- One of two end plates of a crash buffer that ends the turning of a robot's column. A lug on the column pushes plate, buffer and second plate along a pocket until they meet its wall.
- The buffer is 76 mm across and 65 long, and crushes at 200 kN. One plate sits on each end.
- Datum: the buffer's axis; u away from the column, v up.
- Two fixed guide rods of 20 mm run parallel to the axis at u = 45, v = ±26.
- The lug's tip presses within 8 mm of the axis.
- Pocket: u from -47 to 65, v ±43. Buffer and both plates together may be 95 mm long at most.
- Must still slide after years in dust. 400 a year.

A plate here has one hard moment: it spreads a lug's 200 kN over the end of the buffer, 44 MPa on a 76 mm circle. It is milled from heat-treated 42CrMo4, 16 mm thick, and blackened.

A recess of 76.2 mm, 2 mm deep, centres the buffer, which is glued in, and keeps it from slipping sideways as it crushes. With 2 mm sunk at each end, the set is 65 + 2 x 14 = 93 mm long, inside the 95 allowed.

The lug presses close to the buffer's axis, so the rods only guide. Their holes are 20.5 mm, loose enough to slide when dusty. The plate measures 102 x 82 mm and leaves 2 mm above and below in the pocket.

It is symmetrical about the line midway between the rods. The second plate is therefore the same piece turned over.

The part in FreeCAD (millimetres):

```python
"""Trailing stop."""

import FreeCAD as App
import Part
from FreeCAD import Vector

SIDES = (1, -1)
STOP_ROD_D, STOP_RODS = 20, [(45, s * 26) for s in SIDES]
CRASH_D = 76
CRASH_SEAT = 2
SLIDER_LINE, SLIDER_THICK = [(-40, -41, 12), (62, -41, 6), (62, 41, 6), (-40, 41, 12)], 16

# Plate with rounded corners (x, y, radius)
x0, y0, _ = SLIDER_LINE[0]
x1, y1, _ = SLIDER_LINE[2]
part = Part.makeBox(x1 - x0, y1 - y0, SLIDER_THICK, Vector(x0, y0, 0))
for x, y, radius in SLIDER_LINE:
    middle = Vector(x, y, SLIDER_THICK / 2)
    corner = [e for e in part.Edges if e.CenterOfMass.distanceToPoint(middle) < 1e-4]
    part = part.makeFillet(radius, corner)

# Crash seat in the underside, and the stop rod holes
seat = Part.makeCylinder((CRASH_D + 0.2) / 2, CRASH_SEAT + 1, Vector(0, 0, -1))
holes = [Part.makeCylinder((STOP_ROD_D + 0.5) / 2, SLIDER_THICK + 2, Vector(x, y, -1)) for x, y in STOP_RODS]

result = part.cut([seat] + holes)
Part.show(result)
```
